A toy robot's hollow head needs its front half. It meets the rear half at y = 0; the face looks to −y and z is height above the floor. The rear half's screw tubes meet it at y −8, at x ±27, z 178 and x ±28, z 120.6, for 2.6 mm tapping screws. The neck enters from below with a 22 mm journal and, from z 114.55, a 27 mm flange 3.7 mm thick. Two side lugs on it, 16° wide, reach 16 mm radius, and the head turns 30° each way. A 3 mm silicone cord, 6 mm long, brakes the flange at z 116.65. The half also holds ear discs (25.7 mm spigots, z 146, faces at x ±48.5), a 55 × 34 mm crown cap at z 190, and an eight-sided visor, 77 × 44 mm, whose posts end at y −21, x ±18, z 165.5 and 131.3. Loads are 1.5 N m of twist and 110 N on the crown.

Nearly everything this half holds crosses the seam, so half of each opening is cut into its edge and the pieces are laid in before the head closes. It is injection moulded in ABS with a 1.9 mm wall and 1° of draft away from the seam. A lip 0.9 mm thick and 1.2 mm high laps into the rear half and lines the two up.

The round ear housings blend into the head with 1.5 mm radii. The visor's window leaves 0.15 mm all round. Behind it, 2 mm brackets with 2.9 mm holes take the visor's posts, so its screws go in from inside. Four 5.5 mm bosses take the head's screws.

Ribs on the floor stop the neck's lugs after 30°. For either direction one lug meets this half and the other the rear half, so a rib here takes 1.5 / (2 × 0.015) = 50 N. A block in front of the flange has a pocket that holds the cord end on and squeezes it by 1.2 mm.

The part in build123d (millimetres):

```python
"""Head front."""

from functools import cache
from math import radians, tan
from build123d import *

FRONT, BACK = -1, 1
WALL = 1.9
DRAFT, RIB_DRAFT = 1, 0.6
GAP = 0.15  # between mouldings that fit or run
LIP_INSET, LIP_HEIGHT = 1, 1.2  # half lap along the seams
BLEND = 1.5  # where the ears leave the head
ROOT_INSET = 0.5  # ribs and bosses are rooted this far under the skin
REACH = 75  # longer than any boss
PILOT_D = 2.05
CLEAR_D = 2.9
BOSS_D, WELL_D, WELL_BORE, WELL_FLOOR, NEST = 5.5, 8.4, 5.4, 1.6, 1
HEAD_ROWS = [(112.3, 23, 15, 15), (112.8, 33, 24, 24), (119, 40, 30, 29), (134, 42.6, 35, 33), (160, 43.2, 36, 34),
             (173, 42.6, 33, 33), (183, 37.5, 27, 27), (188.4, 24, 17, 17), (189.7, 7, 5, 5)]
HEAD_FULL = (1, 0.8)  # how square the flank and the face are; 0.55 is an ellipse
HEAD_FLOOR = HEAD_ROWS[0][0] + WALL
HEAD_SCREWS = [(27, 178, -8), (28, 120.6, -8)]  # x, z, and the y at which boss and well meet
EAR_Z, EAR_R, EAR_X, EAR_EDGE, EAR_CONE, EAR_HOLE_R = 146, 24, 48.5, 3.5, 4, 13
CAP_W = 55
CAP_DEPTH = 34
CAP_R = 5
VISOR_OUTLINE = [(25, 170.6), (38.6, 160), (38.6, 138.7), (26, 126.2)]
VISOR_POSTS = [(18, 165.5), (18, 131.3)]
VISOR_SEAT = -21
BRACKET = 2
MASK_Z = 148.4
NECK_JOURNAL_D = 22
NECK_FLANGE_D = 27
NECK_FLANGE_T = 3.7
NECK_FLANGE_Z = HEAD_FLOOR + 0.35
NECK_LUG_R, NECK_LUG_HALF, NECK_SWING = 16, 8, 30
PAD_D, PAD_L, PAD_SQUEEZE, PAD_POCKET = 3, 6, 1.2, (4.2, 2.9)  # the pocket pinches the cord one way, and lets it bulge the other
NECK_PAD_Z = NECK_FLANGE_Z + NECK_FLANGE_T - PAD_D / 2 - 0.1
UP = (Align.CENTER, Align.CENTER, Align.MIN)
CUT = Mode.SUBTRACT


def slope(angle):
    return tan(radians(angle))


def pair(x, other):
    return [(x, other), (-x, other)]


def facing(side, y):
    """A sketch plane across the robot at y, looking to the front or the back."""
    return Plane((0, y, 0), x_dir=(-side, 0, 0), z_dir=(0, side, 0))


def round_boss(d, length, draft=RIB_DRAFT, mode=Mode.ADD):
    """A boss or a cored hole, d across where it starts; it widens by the draft."""
    Cone(d / 2, d / 2 + length * slope(draft), length, align=UP, mode=mode)


def square_boss(w, h, length, draft=RIB_DRAFT, mode=Mode.ADD):
    """A rib or a cored pocket, w by h where it starts; it widens by the draft."""
    grow = 2 * length * slope(draft)
    add(Solid.make_loft([Wire.make_rect(w, h), Wire.make_rect(w + grow, h + grow, Plane.XY.offset(length))], ruled=True), mode=mode)


def symmetric(half, radius=0, grow=0):
    """An outline from the corners of its +x half."""
    corners = [*half, *((-x, y) for x, y in reversed(half))]
    with BuildSketch() as outline:
        Polygon(*(corners if half[0][1] < half[-1][1] else corners[::-1]), align=None)
        if grow:
            offset(amount=grow, kind=Kind.INTERSECTION)
        if radius:
            fillet(outline.vertices(), radius + grow)
    return outline.sketch


def sector(radius, first, last):
    """A slice of a disc, anticlockwise from the first angle to the last."""
    with BuildSketch() as slice_:
        with BuildLine():
            arc = CenterArc((0, 0), radius, first, last - first)
            Polyline(arc @ 1, (0, 0), arc @ 0)
        make_face()
    return slice_.sketch


def beyond(side, y):
    """All that lies on the other side of y from a shell."""
    with BuildPart() as room:
        with Locations(facing(-side, y)):
            Box(400, 600, 150, align=UP)
    return room.part


def smoothed(rows, steps):
    """Rows along the smooth curve that the given rows steer."""
    ends = [rows[0], *(tuple((a + b) / 2 for a, b in zip(p, q)) for p, q in zip(rows[1:-2], rows[2:-1])), rows[-1]]
    curve = [tuple((1 - t) ** 2 * a + 2 * t * (1 - t) * b + t * t * c for a, b, c in zip(start, corner, end))
             for start, corner, end in zip(ends, rows[1:-1], ends[1:]) for t in (k / steps for k in range(steps))]
    return [*curve, rows[-1]]


def half_body(rows, side, wall, full, crown=0.5, upright=True, past=2, steps=6):
    """The front or back half of a sculpted body, lofted through rows (station, from, to, front, back), with draft away
    from the seam, which it overlaps. Stations are heights if upright, else x. With a wall, the room inside it."""
    first, last = rows[0][0], rows[-1][0]
    low, high = min(row[1] for row in rows), max(row[2] for row in rows)

    def point(station, across, depth):
        lean = 2 * depth * slope(DRAFT)
        station -= lean * (station - (first + last) / 2) / (last - first)
        across -= lean * (across - (low + high) / 2) / (high - low)
        return (across, side * depth, station) if upright else (station, side * depth, across)

    sections = []
    for station, start, end, front, back in smoothed(rows, steps):
        station += wall * (first + last - 2 * station) / (last - first)
        start, end, depth = start + wall, end - wall, (front if side == FRONT else back) - wall
        middle = start + crown * (end - start)
        quarters = [Edge.make_bezier(point(station, edge, -past), point(station, edge, flank * depth),
                                     point(station, middle + face * (edge - middle), depth), point(station, middle, depth))
                    for edge, (flank, face) in zip((start, end), full)]
        sections.append(Wire([*quarters, Edge.make_line(point(station, start, -past), point(station, end, -past))]))
    return Solid.make_loft(sections)


def blended(side, body, swellings):
    """A half body and a swelling on each flank, blended where they meet."""
    with BuildPart() as whole:
        add(body)
        add(swellings)
        add(beyond(side, -side), mode=CUT)
        creases = [edge for edge in new_edges(body, swellings, combined=whole.part) if side * edge.center().Y > 0]
        fillet(ShapeList(creases).sort_by(SortBy.LENGTH)[-2:], BLEND)
    return whole.part


def centred(rows):
    return [(z, -half, half, front, back) for z, half, front, back in rows]


def seam_face(body):
    """Where a half body crosses the seam."""
    return (body - beyond(FRONT, 0)).faces().filter_by(Plane.XZ).sort_by(Axis.Y)[-1]


def seam_lap(skin, side):
    """The front shell's lip, or the back shell's rebate for it."""
    if side == FRONT:
        extrude(seam_face(skin(FRONT, LIP_INSET)), LIP_HEIGHT, dir=(0, 1, 0))
    else:
        extrude(seam_face(skin(FRONT, LIP_INSET - 0.1)), LIP_HEIGHT + 0.2, dir=(0, 1, 0), mode=CUT)


@cache
def within(skin, side):
    """Where a shell's ribs and bosses may reach: into its wall, and across the seam."""
    return skin(side, ROOT_INSET) + beyond(side, 0.3 * side)


def screw_bosses(side, y, places, pilot=PILOT_D):
    """Cored bosses that run from y out to the wall."""
    with Locations(facing(side, y)), Locations(*places):
        round_boss(BOSS_D, REACH / 2)
        round_boss(pilot, REACH / 2, -0.5, CUT)


def well_bores(screws, grow=0):
    """The bores through which the screws go in from the back."""
    with BuildPart() as bores:
        for x, z, y in screws:
            with Locations(facing(BACK, y + WELL_FLOOR - grow)), Locations(*pair(x, z)):
                round_boss(WELL_BORE + 2 * grow, REACH)
    return bores.part


def screw_wells(screws, nest=NEST):
    """The back shell's tubes; each has a nest for the boss that it meets."""
    for x, z, y in screws:
        with Locations(facing(BACK, y - nest)), Locations(*pair(x, z)):
            round_boss(WELL_D, REACH)
            Cylinder(CLEAR_D / 2, nest + 2 * WELL_FLOOR, align=UP, mode=CUT)
            if nest:
                Cone(BOSS_D / 2 + 0.35, BOSS_D / 2 + 0.1, nest, align=UP, mode=CUT)


def window(outline, y, grow=0, radius=2):
    """A panel's outline, from y forward, with draft."""
    with BuildPart() as prism:
        with BuildSketch(facing(FRONT, y)):
            add(symmetric(outline, radius, grow))
        extrude(amount=REACH / 1.5, taper=-RIB_DRAFT)
    return prism.part


def pad_holder(radius, length):
    """On a plane through a flange's axis: a block that runs out to the wall, with a pocket for a friction pad."""
    with Locations((0, 0, radius + 0.25)):
        square_boss(PAD_POCKET[0] + 2.6, PAD_POCKET[1] + 2.6, length)
        square_boss(PAD_POCKET[0] + 0.1, PAD_POCKET[1] + 0.1, PAD_L - PAD_SQUEEZE - 0.25, -RIB_DRAFT, CUT)


@cache
def head_skin(side, wall=0):
    return half_body(centred(HEAD_ROWS), side, wall, [HEAD_FULL] * 2)


def ears(wall=0):
    """Both ear housings; with a wall, the room inside them."""
    radius, face, root = EAR_R - wall, EAR_X - wall, 34 - wall
    with BuildPart() as housings:
        with BuildSketch(Plane.XY.offset(EAR_Z)) as profile:
            Polygon((root, 0), (face + EAR_HOLE_R * slope(EAR_CONE), 0), (face - (radius - EAR_HOLE_R) * slope(EAR_CONE), radius - 0.3),
                    (root, radius + 0.3), align=None)
            fillet(profile.vertices().sort_by(Axis.X)[-2], EAR_EDGE - wall)
        revolve(axis=Axis((0, 0, EAR_Z), (1, 0, 0)))
        mirror(about=Plane.YZ)
    return housings.part


def cap_plan(grow=0):
    with BuildSketch() as plan:
        add(symmetric([(CAP_W / 2 - 0.2, -CAP_DEPTH / 2), (CAP_W / 2, 0), (CAP_W / 2 - 0.2, CAP_DEPTH / 2)], grow=grow))
        fillet([v for v in plan.vertices() if abs(v.Y) > 1], CAP_R + grow)
    return plan.sketch


def head_openings():
    """For the cap, the ear discs and the neck; all lie across the seam."""
    with BuildPart() as openings:
        with BuildSketch(Plane.XY.offset(HEAD_SCREWS[0][1] + WELL_D / 2)):
            add(cap_plan(GAP))
        extrude(amount=12)
        with Locations((0, 0, EAR_Z)):
            Cylinder(EAR_HOLE_R, 2 * EAR_X + 6, rotation=(0, 90, 0))
        with Locations((0, 0, HEAD_FLOOR)):
            Cylinder(NECK_JOURNAL_D / 2 + GAP, 8)
    return openings.part


def visor_window():
    return window(VISOR_OUTLINE, VISOR_SEAT, GAP)


side = FRONT

with BuildPart() as fittings:
    # Ribs that the neck's lugs meet at both ends of the head's turn
    with Locations(facing(side, 5)), Locations(*pair(12, HEAD_FLOOR + 1.7)):
        square_boss(2.6, 4, REACH / 2)
    with BuildSketch(Plane.XY.offset(HEAD_FLOOR - 2)):
        Circle(NECK_FLANGE_D / 2 + 0.3)
        with PolarLocations(0, 2):
            add(sector(NECK_LUG_R + 0.5, -NECK_SWING - NECK_LUG_HALF, NECK_SWING + NECK_LUG_HALF))
    extrude(amount=8, mode=CUT)
    with Locations(facing(side, 0)), Locations((0, NECK_PAD_Z)):
        pad_holder(NECK_FLANGE_D / 2, REACH / 3)
    if side == FRONT:
        for x, z, y in HEAD_SCREWS:
            screw_bosses(FRONT, y, pair(x, z))
        # Brackets for the visor's posts
        for x, z in VISOR_POSTS:
            with Locations(facing(FRONT, VISOR_SEAT + BRACKET)), Locations(*pair(x, z + (1.5 if z > MASK_Z else -1.5))):
                square_boss(8, 11, REACH / 2)
                with Locations((0, -1.5 if z > MASK_Z else 1.5)):
                    Cylinder(CLEAR_D / 2, 3 * BRACKET, mode=CUT)
    else:
        screw_wells(HEAD_SCREWS)
    add(within(head_skin, side), mode=Mode.INTERSECT)
with BuildPart() as shell:
    add(blended(side, head_skin(side), ears() if side == FRONT else ears().mirror(Plane.XZ)))
    add(beyond(side, 0), mode=CUT)
    seam_lap(head_skin, side)
    add(head_skin(side, WALL), mode=CUT)
    add(ears(WALL), mode=CUT)
    add(head_openings(), mode=CUT)
    add(fittings.part)
    add(visor_window() if side == FRONT else well_bores(HEAD_SCREWS), mode=CUT)

result = shell.part
```
